Two antennas leave the tail of a quadcopter, both pointing rearward and at least 50° apart, one up and one down. They need a holder that survives being landed on.

With y toward the tail and z from the floor's underside, two knurled 6 mm standoffs stand at x ±10.7, y 94.1. Their tops, chamfered 0.5 mm, meet the roof at z 34. The 2 mm roof has an open notch on the centre line, 8.4 mm wide, from y 92.3 to its end at y 103.7. Nothing may reach above z 58 or below z 0.

Each antenna weighs 2.5 g. Its head is 12.8 mm across for 9.5 mm, then tapers over 7 mm to 4.8 mm. Its lead ends in an angled plug, 19.8 mm in girth, which must be threaded through from behind and come out facing forward, toward a radio at y 83. Quantity: 2,000 a year.

Being landed on means bending and springing back, so I mould the mount in TPU. The tool parts on the centre plane, with slides for the eyes, the front mouth and the tubes' bores.

Two tubes leave a common hub, at 25° up and 30° down, 55° apart. Their 6.4 mm bore has a girth of 20.1 mm, so the soft wall lets the 19.8 mm plug through. Both leads come out of one forward mouth, 9 by 6.6 mm.

Each tube widens into a cup with a conical seat. The cup is bored 12.4 mm for the 12.8 mm head, which is pushed in and held without glue. The tubes are 8.6 mm outside; the upper one enters the roof's notch only with its narrower upper side.

The eyes are 6 mm high and bored 5.8 mm to grip the knurls. A 5.3 mm lip at the top of each is trapped between the standoff's chamfer and the roof, so the mount cannot sink.

The model, in CadQuery:

```python
"""Antenna mount. Two eyes hang on the ends of the tail standoffs and carry a V of soft tubes, each with a cup for an antenna's head."""

import math
import cadquery as cq

PLATE_T = 2
LONG_STANDOFF = 32
TOP_Z = PLATE_T + LONG_STANDOFF
LEAD_IN = 0.4
STRETCH = 0.2  # soft TPU is drawn this much tighter than what it grips
TAIL_POST = (10.7, 94.1)
POST_D = 6
POST_CHAMFER = 0.5
EYE_D = POST_D - STRETCH  # the knurl's crests, 6.1 across, sink into a TPU eye; about 25 N pushes a post home
EYE_LIP_D = 5.3  # each eye ends in a lip that is caught between the post's chamfer and the plate
FORK = (91.5, 27.4)  # y and z where the two tubes meet
TUBES = ((25, 34.5), (-30, 31.5))  # elevation and length
MOUNT_EYE_R, MOUNT_EYE_H = 4.2, 6
TUBE_D = 8.6
TUBE_BORE = 6.4  # its girth passes the angled plug
HUB, MOUTH, MOUTH_L = (10, 12, 6), (9, 6.6), 3
CUP_D, CUP_RIM_D, CUP_L, CONE_L = 15, 14.2, 5.5, 8.5
TUBE_BLEND_R, CUP_BLEND_R = 12, 6
CAP_D = 12.8
CAP_IN = 5
CUP_BORE = CAP_D - 2 * STRETCH  # holds the head with about 20 N
CAP_CONE = 7
CAP_NECK = 4.8


def eye_bore(height):
    """The room for a standoff in a soft eye: the lip at z = 0, a lead-in at the far end."""
    r, lip = EYE_D / 2, EYE_LIP_D / 2
    return (
        cq.Workplane("XZ")
        .polyline([(0, 0), (lip, 0), (lip, POST_CHAMFER - r + lip), (r, POST_CHAMFER), (r, height - LEAD_IN), (r + LEAD_IN, height), (0, height)])
        .close()
        .revolve(360, (0, 0, 0), (0, 1, 0))
    )


def tube_plane(elevation):
    """z runs out along an antenna tube."""
    angle = math.radians(elevation)
    return cq.Plane(origin=(0, *FORK), xDir=(1, 0, 0), normal=(0, math.cos(angle), math.sin(angle)))


def tube_body(length):
    """The outside of an antenna tube and its cup, along z."""
    throat = (TUBE_D / 2, length - CUP_L - CONE_L)
    cup = (CUP_D / 2, length - CUP_L)
    profile = (
        cq.Sketch()
        .polygon([(0, 1), (TUBE_D / 2, 1), throat, cup, (CUP_RIM_D / 2, length), (0, length), (0, 1)])
        .vertices(cq.selectors.NearestToPointSelector((*throat, 0)))
        .fillet(TUBE_BLEND_R)
        .reset()
        .vertices(cq.selectors.NearestToPointSelector((*cup, 0)))
        .fillet(CUP_BLEND_R)
        .reset()
    )
    return cq.Workplane("XZ").placeSketch(profile).revolve(360, (0, 0, 0), (0, 1, 0))


def tube_bore(length):
    """The room in an antenna tube, along z: a way for plug and lead, then a conical seat and a tight cup for the head."""
    seat = [(d / 2, length - CAP_IN - CAP_CONE * (CAP_D - d) / (CAP_D - CAP_NECK)) for d in (TUBE_BORE, CUP_BORE)]
    return (
        cq.Workplane("XZ")
        .polyline([(0, 0), (TUBE_BORE / 2, 0), *seat, (CUP_BORE / 2, length), (0, length)])
        .close()
        .revolve(360, (0, 0, 0), (0, 1, 0))
    )


HUB_FACE = cq.Plane(origin=(0, TAIL_POST[1] - MOUNT_EYE_R, FORK[1]), xDir=(1, 0, 0), normal=(0, 1, 0))


def hub_mouth():
    """Both plugs come out here."""
    return cq.Workplane(HUB_FACE).slot2D(*MOUTH, 90).extrude(MOUTH_L)


post_x, post_y = TAIL_POST
tubes = [(cq.Location(tube_plane(elevation)), length) for elevation, length in TUBES]

mount = (
    cq.Workplane("XY", origin=(0, post_y, TOP_Z - MOUNT_EYE_H))
    .slot2D(2 * post_x + 2 * MOUNT_EYE_R, 2 * MOUNT_EYE_R)
    .extrude(MOUNT_EYE_H)
)
hub = cq.Workplane(HUB_FACE).rect(*HUB[:2]).extrude(HUB[2]).edges("|Y").fillet(3)
mount = mount.union(hub)
for tube, length in tubes:
    mount = mount.union(cq.Workplane(obj=tube_body(length).val().moved(tube)))
for tube, length in tubes:
    mount = mount.cut(cq.Workplane(obj=tube_bore(length).val().moved(tube)))
mount = mount.cut(hub_mouth())

eye = eye_bore(MOUNT_EYE_H).rotate((0, 0, 0), (1, 0, 0), 180)
for x in (post_x, -post_x):
    mount = mount.cut(eye.translate((x, post_y, TOP_Z)))

result = mount
```
